A vacuum pump's oil tank has a 16 mm filler hole in its roof, above an impeller that stirs the oil at 1,400 rpm, and a guard is needed to keep thrown oil away from that hole. It sits on the flat top of the pump's rear cover, on two M4 threads 24 mm apart across the pump and 5 mm from the cover's rear edge. From the midpoint between the threads, seen from behind, the filler's axis is 15 mm rearward and 14 mm left; the impeller's axis is 13 mm right and 41 mm down, its blades sweep a 23.8 mm radius and end 28 mm rearward; the tank leaves room to 29 mm rearward and 32 mm left, and a 14 mm tube stands 10 mm forward and 40 mm right; oil reaches 80 °C and covers this face by 3.5 mm; we build 3,000 a year.

A flat plate is enough, since the cover's top lies above the impeller and below the filler. It is laser cut from 1 mm stainless 304, 31 x 62 mm with 3 mm corners, and needs no bend.

Rearward it reaches 26 mm from the screws, which covers the filler hole with 3 mm to spare and stays 3 mm off the tank. Across the pump it runs 31 mm each way. Oil thrown from the far side of the impeller would cross toward the filler on a slant, so the plate has to extend well to the right of the hole.

The overhang past the cover is 21 mm. If oil at the blade tips' 3.5 m/s struck all of it, the force would be 870 x 3.5² x 0.021 x 0.062 = 14 N. It pushes the plate up, off the cover, so the sheet bends at the screws, 5 mm inside the cover's edge, where the two holes leave 53 mm of width. At half the overhang the lever is 5 + 10.5 = 15.5 mm, and the stress 14 x 15.5 / (53 x 1² / 6) = 25 MPa. 304 yields at about 200 MPa, so 1 mm needs no rib.

The part in OpenSCAD (millimetres):

```openscad
// Splash guard. Lies between the filler and the impeller.

$fn = 96;

CLEAR_4 = 4.5;  // clearance hole for M4
SHEET_T = 1;
GUARD_L = 31;
GUARD_W = 62;
GUARD_EDGE = 5;
GUARD_SCREWS = [-12, 12];
GUARD_R = 3;

module outline() {
    difference() {
        translate([GUARD_L / 2 - GUARD_EDGE, 0])
            offset(r = GUARD_R)
                square([GUARD_L - 2 * GUARD_R, GUARD_W - 2 * GUARD_R], center = true);
        for (y = GUARD_SCREWS)
            translate([0, y])
                circle(d = CLEAR_4);
    }
}

linear_extrude(height = SHEET_T)
    outline();
```
